The front of a large kitchen cabinet has a flat metal face at each end, with one big rounded upper corner. Seen from the side, that face must look like a solid 50 mm deep shell. This part is the edge that runs back from it.

- Face: 1.5 mm thick, 898.5 mm wide; its outer side edge is 1,168.5 mm high from its lower end to the top. The outer corner has a 200 mm radius.
- The frame's front plane lies 50 mm behind the face's front, and the edge may reach it. The frame stands 15 mm inside the face's outline, and the cabinet's side and roof panels 13.5 mm, so nothing covers the edge's rear.
- The edge follows the face's outline up the outer side, round the corner and along the top, with no visible step.
- Left and right ends of the cabinet are alike: 200 a year.
- Customers touch it and lean on it. It is wiped with kitchen cleaners.

Pressing face and edge as one shell would need a large tool, which 200 pieces a year don't repay. A separate strip, welded behind the face and brushed with it, gives the same look.

The strip is 1.5 mm 304, the face's own thickness, so both take the weld heat alike. It is 48.5 mm wide: with the face in front it fills the 50 mm to the frame.

It runs straight for 968.5 mm, rolls through 90° and runs straight again for 698.5 mm. The inside radius is 198.5 mm, so the outside comes to 200 mm and lies flush with the face's corner. A radius that large is rolled or bent in small steps, with no die of its own.

The strip has no holes and no folds. Turned round, the same piece serves both ends of the cabinet.

Its rear edge stands free, 13.5 mm outside the cabinet's side, where a customer's fingers reach round it. Left square, that edge of 1.5 mm sheet could cut. Its two corners are rounded to 0.5 mm once the strip is welded to the face, before the two are brushed. The front edge stays square: rounded, it would leave a groove along the joint with the face. The rounding waits for the weld because the edge that is the rear one at one end of the cabinet is the front one at the other. So the program builds the strip as it goes to the welder, with both edges square, and notes the rounding.

The part in FreeCAD (millimetres):

```python
"""Upper rim, with z up. x = 0 is its outer side, y = 0 the middle of its width, 25.75 behind the face's front, and z = 0 lies 1.5 below its lower end."""

import math
import FreeCAD as App
import Part
from FreeCAD import Vector

WIDTH = 3900
HEIGHT = 2100
FLOOR_GAP = 80
CORNER = 200
HALF, TOP = WIDTH / 2, FLOOR_GAP + HEIGHT
BAY = 1050  # from the middle to the seam between two bays
SEAM = 3
SILL = 1010
FASCIA_DEPTH, SKIN = 50, 1.5

END_X = BAY + SEAM / 2
level = TOP - SILL

width = FASCIA_DEPTH - SKIN
end = END_X - HALF


def point(x, z):
    return Vector(x, -width / 2, z)


def bend(radius):
    """Quarter arc from the upright leg to the level one, about the corner's centre."""
    x, z = -CORNER, level - CORNER
    middle = radius * math.sqrt(0.5)
    return Part.Arc(point(x + radius, z), point(x + middle, z + middle), point(x, z + radius)).toShape()


section = Part.Wire([
    Part.makeLine(point(0, SEAM / 2), point(0, level - CORNER)),
    bend(CORNER),
    Part.makeLine(point(-CORNER, level), point(end, level)),
    Part.makeLine(point(end, level), point(end, level - SKIN)),
    Part.makeLine(point(end, level - SKIN), point(-CORNER, level - SKIN)),
    bend(CORNER - SKIN),
    Part.makeLine(point(-SKIN, level - CORNER), point(-SKIN, SEAM / 2)),
    Part.makeLine(point(-SKIN, SEAM / 2), point(0, SEAM / 2)),
])

# Both long edges are square, as either can be the rear one. Once welded to the face, the rear one's two corners are rounded to 0.5
rim = Part.Face(section).extrude(Vector(0, width, 0))

result = rim
Part.show(result)
```
